Tool holders on our post are locked by a pad that presses on the floor of their slot. It moves in a pocket in the dovetail's face, 21.5 mm wide, 30.5 high and 8.2 deep, with R5.25 corners. Drawn in, it must be no higher than the face, so that a holder slides over it; it comes out by up to 2 mm.

Datum is the pocket's centre. There a plunger arrives from behind, 11.96 mm across, with two flats 9 mm apart and 1.5 long, above and below. It has an M5 thread, 8 mm deep, in its end. Drawn in, that end stands 1.4 mm in front of the pocket's floor. The pad must centre on it, keep it from turning, and be removable from the front. The plunger pushes with 3.6 kN, or 9 kN when someone heaves on the handle. Steel holders, chips and coolant wear the face. Each post has two: 6,000 a year.

I fill the pocket but for 0.25 mm all round: 21 x 30 mm with R5 corners. A thickness of 8 leaves 0.2 behind the pad when its face is level with the dovetail's. The front edge has a 1 mm chamfer, so a holder sliding down doesn't catch on it.

The back has a recess 12.1 x 9.1 mm and 1.2 deep for the plunger's end. It centres the pad, and its long sides hold the flats. Corners of R2 let an end mill cut it.

An M5 socket screw goes in from the front. Its 5 mm head needs a counterbore 5.3 deep to stay below the face. That leaves a web of 1.5 mm between counterbore and recess, the thinnest place in the load path: 9,000 / (3.14 x 10 x 1.5) = 190 N/mm2 in shear. The counterbore's floor has a 0.75 radius for the same reason.

Milled from 42CrMo4 flat bar, it is hardened to 48 HRC, blackened and ground to thickness.

The part in build123d (millimetres):

```python
"""Pad. Origin in the middle of its back, in line with the pocket's centre; y is up, z points out of the pocket."""

from build123d import *

edge = 0.5                # added to the counterbore's diameter at its mouth, for a 0.25 chamfer
guide_d = 12
pad_w, pad_h, pad_r, pad_chamfer = 21, 30, 5, 1
pad_t = 8
cbore_d, cbore_depth, cbore_r, pad_hole = 10, 5.3, 0.75, 5.5
key_af = 9
key_depth, key_play, key_r = 1.2, 0.1, 2                # recess for the plunger's end: it centres the pad and keeps the plunger from turning with the screw

with BuildPart() as pad:
    with BuildSketch():
        RectangleRounded(pad_w, pad_h, pad_r)
    extrude(amount=pad_t)
    chamfer(pad.edges().group_by(Axis.Z)[-1], pad_chamfer)
    with Locations((0, 0, pad_t)):
        CounterBoreHole(pad_hole / 2, cbore_d / 2, cbore_depth)
        CounterSinkHole(pad_hole / 2, (cbore_d + edge) / 2, counter_sink_angle=90)
    floor = pad.edges().filter_by_position(Axis.Z, pad_t - cbore_depth, pad_t - cbore_depth)
    fillet(floor.sort_by(SortBy.RADIUS)[-1], cbore_r)
    with BuildSketch():                                             # recess for the plunger's end
        RectangleRounded(guide_d + key_play, key_af + key_play, key_r)
    extrude(amount=key_depth, mode=Mode.SUBTRACT)

result = pad.part
```
